A lifting machine has a counterweight inside each of its two hollow columns. Two of these pieces flank a core bar in each. Lengths run from the bore's front wall, heights from the core bar's lower end.

- Column bore: 534 × 234 mm. Nuts reach 14 mm in from one of its long walls.
- Core bar: from 241 to 421 mm, 60 mm to each side of the bore's middle plane, 1,150 mm high, 195 kg.
- The whole counterweight weighs 500 kg.
- Guide shoes sit on both ends. Their M10 screws stand upright at 60, 110, 424 and 474 mm, 77.5 mm from the middle plane.
- A 40 mm service pin enters through one long wall at 272 mm, 230 mm up. It carries the counterweight, 4.9 kN, when the belt is off.
- The same piece fits either side of the bar.
- Indoors; 100 a year.

The core bar leaves (500 − 195) / 2 = 152 kg for each piece. Steel flat bar gives that most simply: 480 × 35 × 1,150 mm weighs 152 kg. It is sawn to the core bar's height and welded to it, then painted.

The 480 mm width leaves 27 mm to each end wall. The outer face lies 95 mm from the middle plane, so it passes the nuts with 8 mm to spare.

The shoes' screws go straight into the ends. Each end has four M10 threads, 28 mm deep, in the middle of the 35 mm thickness with 12.5 mm of steel on each side. No brackets are needed.

The service pin has a plain 42 mm hole, 2 mm over the pin, so that it goes in without exact lining up. The pressure there is 4,900 / (40 × 35) = 3.5 MPa. Both slabs get the hole, though only one uses it, because then there is just one piece to make.

The part in CadQuery (millimetres):

```python
"""Weight slab. The bore's front wall lies at x = -12 and the core bar's lower end at z = 710; y = 0 is the middle of the slab's thickness."""

import cadquery as cq

SIDES = (-1, 1)


def mid(span):
    return (span[0] + span[1]) / 2


def extent(span):
    return span[1] - span[0]


COLUMN_X = (-20, 530)
COLUMN_WALL = 8
LOCK_X, LOCKS_Z = 260, (940, 1490)
WEIGHT_X, WEIGHT_Z, WEIGHT_Y = (15, 495), (710, 1860), (60, 95)  # 22 clear of the column's side walls
BORE_X = (COLUMN_X[0] + COLUMN_WALL, COLUMN_X[1] - COLUMN_WALL)
SHOE_SCREWS = (60, 110)

thick = extent(WEIGHT_Y)
slab = (
    cq.Workplane("XY", origin=(mid(WEIGHT_X), 0, mid(WEIGHT_Z)))
    .box(extent(WEIGHT_X), thick, extent(WEIGHT_Z))
    .cut(cq.Workplane("XZ").center(LOCK_X, LOCKS_Z[0]).circle(42 / 2).extrude(thick, both=True))
)

screws = [(wall - side * x, 0) for wall, side in zip(BORE_X, SIDES) for x in SHOE_SCREWS]
for end in WEIGHT_Z:
    slab = slab.cut(
        cq.Workplane("XY", origin=(0, 0, end)).pushPoints(screws).circle(10 / 2).extrude(28, both=True)
    )

result = slab
```
